- Job: bring the light of four LEDs to the surface of a handle's control panel, as a row of status lights.
- Datum: the panel's centre, with z = 0 on its outer face.
- Panel: 1.5 mm thick, with four windows of 2.8 × 1.2 mm at x = −6, −2, 2 and 6, y = −18.3.
- LEDs: on a board whose upper face is at z = −5.
- Free room under the panel: x ±12, y −19.2 to −15, down to z = −3.
- Thumbs rub across the windows. Nothing may stand proud or be pushed out.
- 60,000 a year.

Four loose lenses would mean four tiny pieces to place, so one strip carries all four. It is moulded in clear polycarbonate.

Each pip is 2.7 × 1.1 mm, which leaves 0.05 mm a side in its window, and ends flush with the panel's face. The strip behind is 16.4 × 2.3 × 1 mm. It is larger than the windows all round, so the pips can't come out forward, and it gives a face to bond to the panel. It reaches 0.3 mm past the windows on one long side and 0.8 mm on the other.

The gate sits on the strip's end, out of sight. Some light will leak along the strip from one window to the next; I accept that for a single piece.

The model, in build123d:

```python
"""Light bar."""

import math
from build123d import *

ADD = Mode.ADD
PANEL_T = 1.5
LIGHTS = [(-6 + 4 * k, -18.3) for k in range(4)]
HERE = Location()


def rect(x0, x1, y0, y1, r=0):
    with BuildSketch() as s:
        with Locations(((x0 + x1) / 2, (y0 + y1) / 2)):
            RectangleRounded(abs(x1 - x0), abs(y1 - y0), r) if r else Rectangle(abs(x1 - x0), abs(y1 - y0))
    return s.sketch


def raised(sketch, z0, z1, draft=0, mode=ADD, at=HERE):
    """The sketch at z0, extruded to z1; with draft it narrows on the way."""
    for face in sketch.faces():
        solid = Solid.extrude(face, (0, 0, z1 - z0))
        if draft:
            walls = [f for f in solid.faces() if abs(f.normal_at().Z) < 0.5]
            solid = solid.draft(walls, Plane.XY, math.copysign(draft, z1 - z0))
        add(at * Pos(0, 0, z0) * solid, mode=mode)


with BuildPart() as bar:
    raised(rect(LIGHTS[0][0] - 2.2, LIGHTS[-1][0] + 2.2, LIGHTS[0][1] - 0.9, LIGHTS[0][1] + 1.4), -PANEL_T, -PANEL_T - 1)
    for x, y in LIGHTS:
        raised(rect(x - 1.35, x + 1.35, y - 0.55, y + 0.55), -PANEL_T, 0)

result = bar.part
```
